On the side of a robot's base, a grease nipple sits in a 12 mm recess, its head 0.5 mm below a flat pad 40 mm square. It needs a cover against dust and knocks that comes off for each regreasing. Four M3 threads lie at the corners of an upright 22 mm square centred on the nipple. The base's locating face is 6 mm further out than the pad, and nothing may stand past it. Production is 800 robots a year.

The nipple already lies below the pad, so its cover needs no bulge and can be a flat square. I cut it by laser from 1.21 mm DC01 sheet and paint it. The span between screws is only 22 mm, so thin sheet is stiff enough.

The side is 32 mm, which leaves 4 mm of the pad visible all round and 3.3 mm of metal outside the 3.4 mm screw holes. The corners are rounded to 4 mm.

With M3 button heads the cover stands 1.21 + 1.65 = 2.9 mm off the pad. That is less than half of the 6 mm to the locating face, so the base can still be pushed against a fence.

The model, in FreeCAD:

```python
"""Grease plate. x runs forward from the axis on which the robot turns on its base, y up from the base's underside; the nipple is at (7, 185). The plate lies on the pad at z = 0, and z points outward."""

import FreeCAD as App
import Part
from FreeCAD import Vector

THIN_SHEET = 1.21
CLEAR = {3: 3.4, 4: 4.5, 5: 5.5, 6: 6.6, 8: 9, 10: 11}
Z = Vector(0, 0, 1)


def grid(us, vs):
    return [(u, v) for u in us for v in vs]


GREASE_PORT = (7, 185)
GREASE_COVER = 32
GREASE_SCREWS = [(GREASE_PORT[0] + u, GREASE_PORT[1] + v) for u, v in grid((-11, 11), (-11, 11))]

corner = Vector(GREASE_PORT[0] - GREASE_COVER / 2, GREASE_PORT[1] - GREASE_COVER / 2, 0)
plate = Part.makeBox(GREASE_COVER, GREASE_COVER, THIN_SHEET, corner)
upright = [e for e in plate.Edges if abs(e.CenterOfMass.z - THIN_SHEET / 2) < 1e-6]
plate = plate.makeFillet(4, upright)

holes = [Part.makeCylinder(CLEAR[3] / 2, THIN_SHEET + 2, Vector(x, y, -1), Z) for x, y in GREASE_SCREWS]

result = plate.cut(holes)
Part.show(result)
```
